Near the front of a pallet shuttle's deck there is an inspection opening beside a lift shaft. It needs a removable lid.

- Opening: 126 × 68 mm with 6 mm corners, in flat 4 mm steel sheet that can be tapped.
- The lid lies on the sheet; a pallet passes 20 mm above the sheet.
- Keeps out dust and falling splinters, and need not seal against standing water.
- Opened only for inspection, with a hex key. Nothing should catch a sleeve or a strap.
- It carries no load.
- 200 a year.

With no load to carry, the screws decide the thickness. A flush M3 countersunk head needs 1.7 mm, so 2 mm sheet is enough, and the lid rises only 2 of the 20 mm available.

I make it 156 × 98 mm, which laps the opening by 15 mm on every side. That gives room for four M3 screws on a 144 × 86 mm pattern, 9 mm outside the opening's edges, where the deck has full metal for the threads. The overlap also keeps dust and splinters out without a gasket.

Aluminium 5052 is laser-cut flat, with 2 mm corner radii, then countersunk and powder coated. A bent rim or a hinge would add work for a lid that is seldom opened.

The part in FreeCAD (millimetres):

```python
"""Service cover."""

import FreeCAD as App
import Part
from FreeCAD import Vector

CLEAR = {3: 3.4, 4: 4.5, 5: 5.5, 6: 6.6, 8: 9, 10: 11, 12: 13}
SINK = 2.24  # ISO 10642: head diameter over thread diameter
COVER_L = 156
COVER_W = 98
COVER_T = 2
COVER_SCREWS = (144, 86)


def grid(wide, high):
    return [(a * wide / 2, b * high / 2) for a in (-1, 1) for b in (-1, 1)]


def holes(piece, points, z, d, depth, sink=0):
    """Holes down into a face of the piece, at (x, y) on the level z; sink: a 90 degree countersink."""
    for x, y in points:
        piece = piece.cut(Part.makeCylinder(d / 2, depth, Vector(x, y, z - depth)))
        if sink:
            high = (sink - d) / 2
            piece = piece.cut(Part.makeCone(d / 2, sink / 2, high, Vector(x, y, z - high)))
    return piece


cover = Part.makeBox(COVER_L, COVER_W, COVER_T, Vector(-COVER_L / 2, -COVER_W / 2, 0))
cover = cover.makeFillet(2, [e for e in cover.Edges if e.BoundBox.ZLength > COVER_T / 2])
cover = holes(cover, grid(*COVER_SCREWS), COVER_T, CLEAR[3], COVER_T, SINK * 3)

result = cover
Part.show(result)
```
